An air hose and a valve lead hang in a coil from a robot's wrist to its gripper. This small holder takes their pull, so that the ejector's connections don't.

- It sits on the flank of the gripper's main bar, a steel tube 40 mm high.
- Hose (8 mm) and lead (5 mm) pass 30 mm out from that flank, at right angles to the robot's flange.
- Both are strapped into a bought rubber grommet, which needs a 22 mm hole and has a rim 28 mm across.
- A snagged hose may pull with 200 N along its length.
- The gripper turns and tilts all day; no edge may rub the hose.
- 400 a year.

The grommet already guards the hose, so all that is missing is a hole in the right place. A flat tab of 6 mm mild steel, laser cut, holds it and is welded to the bar by its straight edge.

The 22 mm hole lies 30 mm from this edge. The tab is 36 mm wide, which leaves 7 mm of steel beside the hole and supports the grommet's whole rim. The outer corners are rounded by 16 mm, so that a swinging coil finds nothing to hook on.

A pull of 200 N bends the tab at its foot: 200 x 30 / (36 x 6² / 6) = 28 MPa, far below what mild steel bears. No gusset is needed.

The part in CadQuery (millimetres):

```python
"""Hose eye. Hose and valve lead are strapped into its grommet.

The origin lies on the hole's axis; the straight edge at y = 30 is welded to the bar's flank.
"""

import cadquery as cq

PLATE = 6
BAR_W = 50
HOSE_EYE_Y = -55
HOSE_EYE_R = 18
HOSE_EYE_CORNER = 16
HOSE_HOLE_D = 22

weld_y = -HOSE_EYE_Y - BAR_W / 2

eye = (
    cq.Workplane("XY", origin=(0, -HOSE_EYE_R, 0))
    .box(2 * HOSE_EYE_R, weld_y + HOSE_EYE_R, PLATE, centered=(True, False, False))
    .edges("|Z")
    .edges("<Y")
    .fillet(HOSE_EYE_CORNER)
    .faces(">Z")
    .workplane(origin=(0, 0, PLATE))
    .hole(HOSE_HOLE_D)
)

result = eye
```
